The dredging head hangs on two lift arms, 10 mm stainless plates with their inner faces 262 apart. Both hinge on one 19.9 mm pin that runs right across. We want the arms tied together at the hinge, so that they stay parallel when the robot slews and the head meets a wall.

That side force is 2.1 kN, half the robot's weight, shared by both arms. Their next tie is a deck 312 ahead of the pin. Each arm ends in a round eye of 32 radius about the pin, with a 25 mm bore that holds a bush flush with the inner face.

The hull's floor is 49 above the pin's axis. Mud and water reach everything here. We build 30 robots a year.

A tube round the pin ties the arms exactly at the hinge and leaves the pin free to be drawn out. A separate bar beside the pin would need more room and would hold the eyes less directly.

I take stock pipe in 304, 48.3 × 2, sawn to 262 and welded to both arms. Its outside leaves nearly 8 mm of the eye's face for the weld. Its bore of 44.3 stands far off the 25 mm bush bores, so the weld's heat stays away from them, and they can be reamed afterwards.

With this tie the arms bend in an S, and each brings 1,050 × 312 / 2 = 164 N·m into the tube's end. The section has 3,230 mm³, so the stress is 51 MPa. Nothing needs turning; two square saw cuts finish the part.

The part in CadQuery (millimetres):

```python
"""Pivot tube. Ties the lift arms together round the pin."""

import cadquery as cq

LIFT_ARM_Y = 131
PIVOT_TUBE = (48.3, 2)

bore = PIVOT_TUBE[0] - 2 * PIVOT_TUBE[1]
outside = PIVOT_TUBE[0]
z0 = -LIFT_ARM_Y
z1 = LIFT_ARM_Y

result = (
    cq.Workplane("XY", origin=(0, 0, z0))
    .circle(outside / 2)
    .circle(bore / 2)
    .extrude(z1 - z0)
)
```
